A hot spring rides on a tube at the end of a robot arm. This part fixes the tube to the arm's face plate. Sizes are in mm from the tube's axis.
- Tube: steel, 177.8 outside, 8 wall, welded to the front.
- Six M10 screws on a 226 circle from 30°. The part rests on mica washers, 30 across, round these screws.
- The spring's straight leg, 18 mm bar at up to 900 °C, runs back along the tube's surface at 0° and passes through this part. It should have about 10 to spare on the outer side.
- Tube and spring bend the joint with 160 Nm, three times that in a jerk.
- Paint would burn.

Heat and welding settle the material: S355 plate, laser-cut, and blackened after welding instead of painted.

The ring is 260 mm across, which leaves 11.5 mm outside the screw holes. A 136 mm bore takes out weight and still leaves a 13 mm ledge inside the tube's wall.

The leg's hole is 30 mm, centred 104 mm out. Its inner edge is flush with the tube's surface, where the bar lies, and 12 mm stays free outside the bar. The ring keeps 11 mm of metal beyond it.

At 480 Nm the most loaded screw pulls with 2 x 480 / (6 x 0.113) = 1.4 kN. Over the 24 mm from tube to screw, that bends a 60 mm wide strip of 15 mm plate with 34 Nm, or 15 MPa. The plate can lose much of its strength to heat and still hold.

The model, in build123d:

```python
"""Mandrel flange."""

import math
from collections import namedtuple
from build123d import *

def spaced(count, first=0):
    return [first + 360 * k / count for k in range(count)]


ADAPTER_L = 165
FACE_PLATE = (340, 20)
MANDREL_FLANGE = (260, 15)
MANDREL_PCD = 226
SHIELD_T = 2
MICA_T = 10
BARRIER_T = SHIELD_T + 2 * MICA_T
MANDREL_D = 177.8
END_RING = (120, 20, 150)
PLATE_Z = ADAPTER_L + FACE_PLATE[1]
FACE_Z = PLATE_Z + BARRIER_T
WIRE = 18
LEG_R = (MANDREL_D + WIRE) / 2 + 0.1
LEG_HOLE_D = 24
CLEARANCE = {3: 3.4, 4: 4.5, 5: 5.5, 6: 6.6, 8: 9, 10: 11, 12: 13.5, 16: 17.5, 20: 22, 24: 26}
COUNTERBORE = {5: 10, 6: 11, 8: 15, 10: 18, 12: 20, 16: 26, 24: 48}
HERE = Location()
ABOVE = (Align.CENTER, Align.CENTER, Align.MIN)
CUT = Mode.SUBTRACT
Bore = namedtuple("Bore", "place d depth kind tap tap_depth")
hole_table = []  # place, size and kind of each hole in the part


def ring(place, pcd, angles):
    return [place * Pos(pcd / 2 * math.cos(math.radians(a)), pcd / 2 * math.sin(math.radians(a))) for a in angles]


def sunk(places, depth):
    return [p * Pos(0, 0, -depth) for p in places]


def outline(points):
    """A sketch through (x, y) points; a third number rounds that corner."""
    with BuildSketch() as sketch:
        Polygon(*[p[:2] for p in points], align=None)
        for x, y, radius in (p for p in points if len(p) == 3):
            fillet(sketch.vertices().sort_by_distance((x, y, 0))[0], radius)
    return sketch.sketch


def spin(profile, place=HERE, mode=Mode.ADD):
    """Revolves an (r, z) profile about the z axis of place."""
    revolve(place * Plane.XZ.location * outline(profile), Axis(place), mode=mode)


def disc(d, z0, z1, place=HERE, mode=Mode.ADD):
    with Locations(*sunk(place if isinstance(place, list) else [place], -min(z0, z1))):
        Cylinder(d / 2, abs(z1 - z0), align=ABOVE, mode=mode)


def drill(places, d, depth, kind="through", tap=0, tap_depth=0):
    """Holes down -z of each place. kind: through, blind (to the drill's point), flat or reamed."""
    point = 0.3 * d if kind in ("blind", "reamed") else 0
    thread = [(d / 2, -tap_depth), (tap / 2, -tap_depth), (tap / 2, 0)] if 0 < tap_depth < depth else []
    radius = tap / 2 if tap_depth == depth else d / 2
    with BuildPart() as cutter:
        spin([(0, 0), (0, -depth), (radius, point - depth), *(thread or [(radius, 0)])])
    with Locations(*places):
        add(cutter.part, mode=CUT)
    hole_table.extend(Bore(p, d, depth, kind, tap, tap_depth) for p in places)


def cleared(places, size, depth, counterbore=0):
    """Clearance holes under screw heads that bear at places."""
    if counterbore:
        spot_faced(places, COUNTERBORE[size], counterbore)
    drill(places, CLEARANCE[size], depth)


def spot_faced(places, d, above):
    drill(sunk(places, -above), d, above, "flat")


MANDREL_SCREWS = ring(Pos(0, 0, FACE_Z + MANDREL_FLANGE[1]), MANDREL_PCD, spaced(6, 30))
LEG_AT = Pos(LEG_R + (LEG_HOLE_D - WIRE) / 2, 0)

with BuildPart() as part:
    disc(MANDREL_FLANGE[0], FACE_Z, FACE_Z + MANDREL_FLANGE[1])
    disc(END_RING[0] + 16, FACE_Z, FACE_Z + MANDREL_FLANGE[1], mode=CUT)
    drill([LEG_AT * Pos(3, 0, FACE_Z + MANDREL_FLANGE[1])], LEG_HOLE_D + 6, MANDREL_FLANGE[1])
    cleared(MANDREL_SCREWS, 10, MANDREL_FLANGE[1])

result = part.part
```
